Close the open back of a toy's 7 ml water tank for good, and hang the tank in the toy's head. Distances run back from the tank's rim; heights are above the floor.

The ABS tank has 1.5 mm walls. Its rim spans heights 20.7 to 57.1 and is 24.3 wide, narrowing to 21.1 below 28. A wick spring, 5.4 inside, presses on the lid at height 31.7 on the centre line.

Two bosses for 2.3 mm tapping screws, driven from below, end at height 53.5; they are 7 back and 8.5 either side. A fixed post, 7.7 across, stands 7 back on the centre line. Below height 33, moving plates come within 1.3 of the rim, except in an 8 mm gap on the centre line. A child pushes the filler's stopper down with up to 12 N, 6 ahead of the rim, and the tank mustn't tip into those plates. 100,000 a year.

The lid must be watertight and very thin, and it must stop the tank from tipping. I mould it in ABS like the tank, so the two can be welded by ultrasound. A ridge 0.6 wide and 0.35 high runs round the rim and melts into the joint. A lip 1.2 deep, with 0.1 mm of play, centres the lid first.

The plate is only 1 mm thick, because the moving plates come within 1.3 mm. A 3 mm peg inside locates the spring.

Two slotted ears, 6 wide and 1.4 thick, reach back under the bosses. A push of 12 N acts 13 mm ahead of the screws and swings the tank's foot backward. A rib on the centre line, in the gap between the plates, stops that: it stands 2.05 mm high between heights 25 and 35 and leans on the post after about 0.1 mm. The post is thickest low down, so the rib touches it near height 25 and takes about 12 × 13 / 28 = 5.6 N. Its lower end slopes, so it slides past the post at assembly.

The part in CadQuery (millimetres):

```python
"""Tank lid. x runs across, y up from the floor, and z back from the tank's rim.
Two ears are screwed to the head, and a rib leans on the fixed post, so that the stopper and the soft seal round it can't tip the tank into the moving plates.
Drawn as moulded: the ridge round its rim is the energy director, which melts into the tank's rim in the weld."""

import math
import cadquery as cq

WALL = 1.5
DRAFT = 0.6
SIDES = (-1, 1)
CLEAR = 2.7
MOUTH_Z = 31.7
TANK_X, TANK_L, TANK_HALF, TANK_Z, TANK_CORNER, TANK_WALL = -32.3, 13.3, 12, (20.8, 57), 3, 1.5
TANK_WAIST = (10.4, 28.4)  # half width and top of the narrow foot, which the moving plates pass
TANK_SCREWS, TANK_EAR_Z = [(-12, side * 8.5) for side in SIDES], 52
LID_LIP, DIRECTOR = (0.1, 1.2), (0.6, 0.35)  # play and depth of the lid's lip; width and height of the ridge that melts in the weld
LID_T = 1  # thinner than the tank, so that the moving plates pass it with all their play
LID_RIB_Z, LID_RIB_T, LID_RIB_H = (21.5, 25, 35), 1, 2.05  # the rib on the lid's back: foot, end of its lead-in and top; thickness; height


def tan(degrees):
    return math.tan(math.radians(degrees))


def post(d, root, tip, x=0, y=0, draft=DRAFT):
    """A boss or core pin along z: d across at its tip, and wider toward its root by the draft."""
    height = abs(tip - root)
    return cq.Solid.makeCone(d / 2 + height * tan(draft), d / 2, height, cq.Vector(x, y, root), cq.Vector(0, 0, tip - root))


def grown(points, by):
    """The polygon with every side moved outward."""
    sides = list(zip(points, points[1:] + points[:1]))
    sense = math.copysign(1, sum(a[0] * b[1] - a[1] * b[0] for a, b in sides))
    normals = [cq.Vector(b[1] - a[1], a[0] - b[0]).normalized() * sense for a, b in sides]
    return [(cq.Vector(*p) + (m + n) * (by / (1 + m.dot(n)))).toTuple()[:2] for p, m, n in zip(points, normals[-1:] + normals, normals)]


def prism(points, root, tip, draft=DRAFT):
    """A wall or pocket along z: the polygon at its tip, and wider toward its root by the draft."""
    return (
        cq.Workplane("XY", origin=(0, 0, root))
        .polyline(grown(points, abs(tip - root) * tan(draft))).close()
        .workplane(offset=tip - root)
        .polyline(points).close()
        .loft(ruled=True)
    )


def block(x0, x1, y0, y1, root, tip, draft=DRAFT):
    return prism([(x0, y0), (x1, y0), (x1, y1), (x0, y1)], root, tip, draft)


def tank_outline():
    (low, high), half, corner = TANK_Z, TANK_HALF, TANK_CORNER
    waist, step = TANK_WAIST
    right = [(waist - corner, low), (waist, low + corner), (waist, step), (half, step + half - waist), (half, high - corner), (half - corner, high)]
    return right + [(-x, y) for x, y in reversed(right)]


outline, screw = grown(tank_outline(), TANK_L * tan(DRAFT)), TANK_SCREWS[0][0] - TANK_X - TANK_L
(foot, knee, top), reach = LID_RIB_Z, LID_T + LID_RIB_H

lid = prism(outline, 0, LID_T, 0).union(prism(grown(outline, -TANK_WALL - LID_LIP[0]), 0, -LID_LIP[1]))

ridge, slope = grown(outline, -TANK_WALL / 2), math.degrees(math.atan(DIRECTOR[0] / 2 / DIRECTOR[1]))
lid = lid.union(prism(ridge, 0, -DIRECTOR[1], slope).cut(prism(grown(ridge, -DIRECTOR[0] / 2), -1, 0, slope)))

lid = lid.cut(prism(grown(outline, -TANK_WALL - 1.4), -2, 0))
lid = lid.union(post(3, 0, -2.5, 0, MOUTH_Z))  # seat of the wick's spring

side_view = (
    cq.Workplane("YZ")
    .polyline([(foot, LID_T), (top + LID_RIB_H, LID_T), (top, reach), (knee, reach)]).close()
    .extrude(LID_RIB_T, both=True)
)
lid = lid.union(block(-LID_RIB_T / 2, LID_RIB_T / 2, *TANK_Z, LID_T, reach).intersect(side_view))

for _, y in TANK_SCREWS:
    lid = lid.union(block(y - 3, y + 3, TANK_EAR_Z + 0.05, TANK_EAR_Z + WALL - 0.05, LID_T, screw + 3))
    lid = lid.cut(block(y - CLEAR / 2, y + CLEAR / 2, TANK_EAR_Z - 1, TANK_EAR_Z + 3, screw + 4, screw - CLEAR / 2))

result = lid
```
